Rain and hose water must not enter the gap between a wheelchair's front housing and the laser scanner that stands up through it. Measured from the housing's flat top, the scanner's round foot is 61 mm across and ends 1 mm above, where its narrower window begins, under a cap that is 61 mm across too; the hole in the 2.5 mm plastic wall is 65 mm across, and the housing is lowered over the scanner last, with this part already in place. The scanner is fixed to the chassis and the housing separately, so small offsets between them must be taken up, outdoors from -10 to 45 °C; 4,000 a year.

A soft ring that belongs to the housing and grips the scanner with a bending lip closes the 2 mm gap; it follows offsets of 1 mm. EPDM stands sun, ozone and frost, and a ring like this is simply compression moulded.

The outside is 64.9 mm, an easy fit in the 65 mm hole, where it is glued. A flange of 69 mm covers the hole's edge. The bore is 64 mm, and carries at its lower end a lip 0.5 mm thick that reaches in to 58 mm, with its upper face 2.5 mm below the housing's top.

A plain bore of 60.4 mm, which the 61 mm foot would squeeze by 0.3 mm all round, could follow no more than those 0.3 mm. Farther off centre, it would leave the foot on one side and let water in. The play in the scanner's screw holes alone can come to 0.25 + 0.2 = 0.45 mm, before the housing's own tolerances, so a plain ring would miss the need by 0.15 mm or more. The foot turns the lip upward as the housing comes down; being 3 mm long, it then ends 0.5 mm above the housing's top at most, clear of the window. When the two are 1 mm off centre, the lip still overlaps the foot by 29.5 - 29 = 0.5 mm on the wide side, and the narrow side leaves 32 - 31.5 = 0.5 mm for its thickness. A little water will stand in the groove over the lip until it dries.

The top may rise no more than 1 mm, or it would stand before the window. It is 1 mm high at the bore and falls to 0.6 mm at the outer edge, so water runs away from the scanner.

As the housing comes down over the scanner, the lip bends out of the way of the cap and then of the foot, so the bore needs no cone to lead them in. The ring reaches 3 mm down, half a millimetre past the wall.

The model, in OpenSCAD, which shows the lip flat, as it is moulded:

```openscad
// Lidar seal. It lines the shell's hole, bends a lip against the lidar's foot, and sheds the rain outward. z = 0 is the housing's flat top.

$fn = 192;

WALL = 2.5;
LIDAR_CAP_D = 61;
LIDAR_HOLE = LIDAR_CAP_D + 4;

r = LIDAR_CAP_D / 2;
hole = LIDAR_HOLE / 2 - 0.03;
bore = r + 1.5;
lip = r - 1.5;  // the lip is drawn flat; the foot turns it upward

rotate_extrude()
    polygon([
        [lip, -WALL - 0.5],
        [hole, -WALL - 0.5],
        [hole, 0],
        [hole + 2, 0],
        [hole + 2, 0.6],
        [bore, 1],
        [bore, -WALL],
        [lip, -WALL]
    ]);
```
